Soft frame between a robot's screen and the mask in front of it. It keeps out dust and stray light, and lets the glass be clamped without hard contact. Datum: centre of the screen.

- Screen: 121 × 76 mm outline, picture 108 × 65 mm.
- Mask opening: 66 mm high; its sides are arcs of 231.5 mm radius, bulging outward, 107.6 mm apart at their widest, 6.5 mm above the datum.
- Gap between mask and screen once clamped: 1 mm.
- It must not show in the opening, and must stay on the mask while the screen is fitted from behind.
- 50 a year.

The gap is 1 mm, so I take 1.5 mm foam and squeeze it by a third. That takes up unevenness in a sintered mask and still presses gently on the glass. Black, self-adhesive foam stops stray light and stays on the mask during assembly.

The outside is 120 × 75 mm with 2 mm corners, half a millimetre inside the screen's edge all round, so it can't curl over the rim. The inside follows the mask's opening, curved sides included, but lies 1 mm outside it all round. A hole of the opening's own size leaves no margin against showing: foam stuck on half a millimetre out of place shows by as much, and squeezing pushes its edge inward too. The setback covers that half millimetre and leaves as much again for the bulge. The band is then 3.5 mm wide above and below, and at least 5 mm at the sides. The outline is flat, so a laser cuts it from sheet; at 50 a year a cutting die would gain nothing.

The model, in FreeCAD:

```python
"""Display gasket. The origin lies 6.5 mm above the screen's centre; +Y points up and +Z to the mask."""

import math

import FreeCAD as App
import Part
from FreeCAD import Vector

FOAM_T = 1.5
FACE_SIDE_R = 234
LENS_W = 112.6
LENS_T = 1.8
DISPLAY_L = 121
DISPLAY_W = 76
DISPLAY_Z = -6.5
DISPLAY_ACTIVE = (108, 65)
SETBACK = 1  # from the mask's opening out to the foam's inner edge


def face_window():
    """The hole in the foam: the mask's opening, larger by the setback all round."""
    # inset by 2.5, the face's sides are those of the mask's opening
    inset = LENS_T + 0.7 - SETBACK
    radius = FACE_SIDE_R - inset
    height = DISPLAY_ACTIVE[1] + 1 + 2 * SETBACK
    bottom = DISPLAY_Z - height / 2
    top = DISPLAY_Z + height / 2

    x_mid = LENS_W / 2 - inset
    x_bottom = LENS_W / 2 - FACE_SIDE_R + math.sqrt(radius**2 - bottom**2)
    x_top = LENS_W / 2 - FACE_SIDE_R + math.sqrt(radius**2 - top**2)

    bottom_left = Vector(-x_bottom, bottom, 0)
    bottom_right = Vector(x_bottom, bottom, 0)
    top_right = Vector(x_top, top, 0)
    top_left = Vector(-x_top, top, 0)
    return Part.Face(Part.Wire([
        Part.LineSegment(bottom_left, bottom_right).toShape(),
        Part.Arc(bottom_right, Vector(x_mid, 0, 0), top_right).toShape(),
        Part.LineSegment(top_right, top_left).toShape(),
        Part.Arc(top_left, Vector(-x_mid, 0, 0), bottom_left).toShape(),
    ]))


length, width = DISPLAY_L - 1, DISPLAY_W - 1
gasket = Part.makeBox(length, width, FOAM_T, Vector(-length / 2, DISPLAY_Z - width / 2, 0))
gasket = gasket.makeFillet(2, [e for e in gasket.Edges if e.BoundBox.ZLength > FOAM_T / 2])
gasket = gasket.cut(face_window().extrude(Vector(0, 0, FOAM_T)))

result = gasket
Part.show(result)
```
